This hollow hub twists between two flanges, and strain gauges read the twist: about 500 microstrain at 45 degrees is wanted at 1,000 N m. It must survive 2,500 N m, plus 1,200 N of side load acting 350 mm from its middle. All heights count from that middle. The flange seats lie at ±28, each with a pilot 119.97 across and 3 high, eight M6 × 20 screws on 144 (from 0 degrees) that enter 8.5, and four 8 mm dowels on 140 (from 22.5 degrees) that enter 10; one reamer cuts all dowel holes in line, from below. A cover of 160 bore, reaching from -20 to 27, is held at the upper end only, by four radial M4 screws at 20.5 (from 67.5 degrees) that enter 8. It seals on 2 mm O-ring cord at ±15 and must not touch the lower end. Four gauges, 16 wide and 12 high, sit round the middle in a dry room. A 100 mm way stays clear. Yearly need: 100.

With a 100 mm bore, a wall of 0.8 mm gives 1,000,000 / (2π × 50.4² × 0.8) = 78 MPa of shear, which is 510 microstrain in steel. At 2,500 N m it is 196 MPa and the side load adds 66 of bending, while 17-4PH yields in shear near 570. The bar is bought aged and turned; bore and wall are finished in one chucking, because an uneven wall would spoil the reading.

The slot is 24 mm wide. Its 3 mm root radii leave 18 mm of straight wall, 3 mm beyond the gauges on each side. Two rings of 16 mm remain. The M6 holes end blind, 1.1 mm short of the slot, to keep the gauge room closed. The dowel holes go through both rings for the reamer, and the tight dowels plug them.

The upper ring is 159.9 mm and locates the cover; the lower is 159.3 and clears it by 0.35 all round. Grooves with a floor of 156.8 mm squeeze the cord by 20%. The M4 threads lie outside the upper seal.

The model, in FreeCAD:

```python
"""Measuring body."""

import FreeCAD as App
import Part
from FreeCAD import Vector
from math import radians, tan

BORE_D = 100
FLANGE_GAP = 50
EDGE, MOUTH = 0.5, 0.3  # chamfers on turned edges and at holes
PILOT_D = 120
PILOT_H = 3
PILOT_GAP = 0.2
SCREW_CIRCLE, SCREW_COUNT = 144, 8
SCREW_D = 6
SCREW_HOLE = dict(d=SCREW_D, depth=12, drill=5, drill_depth=14)  # the screw enters 8.5
DOWEL_CIRCLE = 140
DOWEL_COUNT = 4
DOWEL_START = 22.5
CARBIDE_POINT, HSS_POINT = 140, 118
DOWEL_HOLE = dict(d=7.99, depth=10.5, drill=7.7, drill_depth=11, angle=HSS_POINT)  # 0.02 tight; the hole goes right through this part, so only d is used
FIXED_RING_D, FREE_RING_D = 159.9, 159.3  # the cover sits on the upper ring and clears the lower
WALL, WAIST_L, WAIST_R = 0.8, 24, 3  # 78 MPa and 1 mV/V at the rated torque
SEAL_CORD, SEAL_Z, GLAND_H, GLAND_W = 2, 15, 1.6, 2.8  # cord squeezed 20%
COVER_D = 176
COVER_BORE = 160
COVER_SCREW_D = 4
COVER_SCREW_COUNT, COVER_SCREW_START, COVER_SCREW_Z = 4, 67.5, 20.5
COVER_SCREW_HOLE = dict(d=COVER_SCREW_D, depth=10.5, drill=3.3, drill_depth=13)
BODY_L = FLANGE_GAP + 2 * PILOT_H
WAIST_D = BORE_D + 2 * WALL
GLAND_D = COVER_BORE - 2 * GLAND_H


def polar(radius, count, start=0):
    """Placements on a circle about Z, each with its x axis pointing outwards."""
    turns = [App.Rotation(Vector(0, 0, 1), start + i * 360 / count) for i in range(count)]
    return [App.Placement(turn.multVec(Vector(radius, 0, 0)), turn) for turn in turns]


SCREWS = polar(SCREW_CIRCLE / 2, SCREW_COUNT)
DOWELS = polar(DOWEL_CIRCLE / 2, DOWEL_COUNT, DOWEL_START)
OUTWARD = App.Placement(Vector(0, 0, COVER_SCREW_Z), App.Rotation(Vector(0, 1, 0), 90))
RADIALS = [turn * OUTWARD for turn in polar(FIXED_RING_D / 2, COVER_SCREW_COUNT, COVER_SCREW_START)]
FLIP = App.Rotation(Vector(1, 0, 0), 180)
ENDS = [App.Placement(Vector(0, 0, BODY_L / 2), App.Rotation()), App.Placement(Vector(0, 0, -BODY_L / 2), FLIP)]


def ring(inner_r, outer_r, width, z):
    """A ring about Z, with its middle at height z."""
    base = Vector(0, 0, z - width / 2)
    return Part.makeCylinder(outer_r, width, base).cut(Part.makeCylinder(inner_r, width, base))


def blind_hole(d, depth, drill, drill_depth, angle=CARBIDE_POINT):
    """A tapped or reamed hole below z = 0, with its chamfer and the drilled hole under it."""
    point = drill / 2 / tan(radians(angle / 2))
    mouth = Part.makeCone(d / 2, d / 2 + 2 * MOUTH, 2 * MOUTH, Vector(0, 0, -MOUTH))
    return mouth.multiFuse([
        Part.makeCylinder(d / 2, depth, Vector(0, 0, -depth)),
        Part.makeCylinder(drill / 2, drill_depth, Vector(0, 0, -drill_depth)),
        Part.makeCone(0, drill / 2, point, Vector(0, 0, -drill_depth - point)),
    ]).removeSplitter()


def through_hole(d):
    """A hole through both rings, with a chamfer at each end."""
    top = Part.makeCone(d / 2, d / 2 + 2 * MOUTH, 2 * MOUTH, Vector(0, 0, BODY_L / 2 - MOUTH))
    bottom = Part.makeCone(d / 2 + 2 * MOUTH, d / 2, 2 * MOUTH, Vector(0, 0, -BODY_L / 2 - MOUTH))
    hole = Part.makeCylinder(d / 2, BODY_L, Vector(0, 0, -BODY_L / 2))
    return hole.multiFuse([top, bottom]).removeSplitter()


def placed(shape, placement):
    return shape.transformed(placement.toMatrix())


# Turned blank
body = Part.makeCylinder(FIXED_RING_D / 2, BODY_L / 2)
body = body.fuse(Part.makeCylinder(FREE_RING_D / 2, BODY_L / 2, Vector(0, 0, -BODY_L / 2))).removeSplitter()
body = body.cut(Part.makeCylinder(BORE_D / 2, BODY_L, Vector(0, 0, -BODY_L / 2)))
pilot_depth = PILOT_H + PILOT_GAP
pilot = Part.makeCylinder(PILOT_D / 2, pilot_depth, Vector(0, 0, -pilot_depth))
for end in ENDS:
    body = body.cut(placed(pilot, end))

turned_edges = [
    e for e in body.Edges
    if isinstance(e.Curve, Part.Circle)
    and (abs(abs(e.CenterOfMass.z) - BODY_L / 2) < 0.01 or abs(2 * e.Curve.Radius - BORE_D) < 0.1)
]
body = body.makeChamfer(EDGE, turned_edges)

# Waist and seal glands
waist = ring(WAIST_D / 2, COVER_D / 2, WAIST_L, 0)
waist = waist.makeFillet(WAIST_R, [
    e for e in waist.Edges
    if isinstance(e.Curve, Part.Circle) and abs(2 * e.Curve.Radius - WAIST_D) < 0.1
])
body = body.cut(waist)
for z in (SEAL_Z, -SEAL_Z):
    body = body.cut(ring(GLAND_D / 2, GLAND_D / 2 + SEAL_CORD, GLAND_W, z))

# Holes
screw_hole = blind_hole(**SCREW_HOLE)
dowel_hole = through_hole(DOWEL_HOLE["d"])
cover_screw_hole = blind_hole(**COVER_SCREW_HOLE)
holes = [placed(screw_hole, end * screw) for end in ENDS for screw in SCREWS]
holes += [placed(dowel_hole, dowel) for dowel in DOWELS]
holes += [placed(cover_screw_hole, radial) for radial in RADIALS]
body = body.cut(holes)

result = body
Part.show(result)
```
